Two of these hold each end panel of a port carrier to its frame, and take the pull when the vehicle is towed. Heights are above ground. The frame ends in a 20 mm plate from 1220 to 1590 mm. The panel's skin stands 176 mm in front of that plate; its floor is at 516 mm and its top sheet at 1616 mm, and all three are to be joined to the part. Bolts have to go in from inside the frame. A tow bar pulls each one forward with 30 kN, at a height of 430 mm, through a beam under the floor. Salt air, paint finish. Plan for 160 a year.

The tow pulls far below the frame, so this is a cantilever hanging from its bolts. At the lowest bolts, at 1270 mm, it bends with 30 kN × 0.84 m = 25 kNm.

I bend 10 mm S355 into a channel, 200 mm wide, 176 mm deep and 1100 mm tall. Its back lies on the frame, and its flanges reach the panel's skin and stand on the floor where the pull comes in. Beside the lowest holes the bending stress is about 175 MPa.

Eight 17.5 mm holes take M16 bolts. Their nuts are welded to the front of the back plate before the panel is joined, because its skin then shuts them in. Six of them are in the three lower rows, where the tow tries to open the joint, and two are higher up. They sit 60 mm off centre, close to the flanges, so that the back plate bends little between bolt and flange. That is only 5 mm from the bends, so they are drilled after bending. Local stress there is estimated at 333 MPa against 355, and needs a proof pull.

The model, in OpenSCAD:

```openscad
// End mount. x runs forward from the middle of the vehicle, y from the middle of the part, and z up from the ground; the back lies on the frame's end plate at x = 7220.

$fn = 96;

SPINE_X = 7200;
END_PLATE_T = 20;
END_FRONT = 7400;
END_LOW = 510;
END_TOP = 1620;
END_T = 4;
END_BOTTOM_T = 6;
MOUNT_W = 200;
MOUNT_T = 10;
MOUNT_R = 16;  // inside radius of the bends
MOUNT_BOLTS = [for (y = [-60, 60], z = [1270, 1320, 1370, 1510]) [y, z]];  // close to the flanges, so drilled after bending; the three lower rows take the pull of a tow
CLEAR_16 = 17.5;  // clearance hole for M16, ISO 273

back = SPINE_X + END_PLATE_T;
front = END_FRONT - END_T;
half = MOUNT_W / 2;
eps = 0.1;

// A rectangle from x0 to x1, w to each side of the x axis, with its two corners at x0 rounded.
module round_backed(x0, x1, w, r) {
    hull() {
        for (side = [-1, 1])
            translate([x0 + r, side * (w - r)])
                circle(r);
        translate([x1 - 1, -w])
            square([1, 2 * w]);
    }
}

// The section of the bent sheet, open to the front.
module channel() {
    difference() {
        round_backed(back, front, half, MOUNT_R + MOUNT_T);
        round_backed(back + MOUNT_T, front + eps, half - MOUNT_T, MOUNT_R);
    }
}

difference() {
    translate([0, 0, END_LOW + END_BOTTOM_T])
        linear_extrude(END_TOP - END_T - END_LOW - END_BOTTOM_T)
            channel();
    for (bolt = MOUNT_BOLTS)
        translate([back - eps, bolt[0], bolt[1]])
            rotate([0, 90, 0])
                cylinder(d = CLEAR_16, h = MOUNT_T + 2 * eps);
}
```
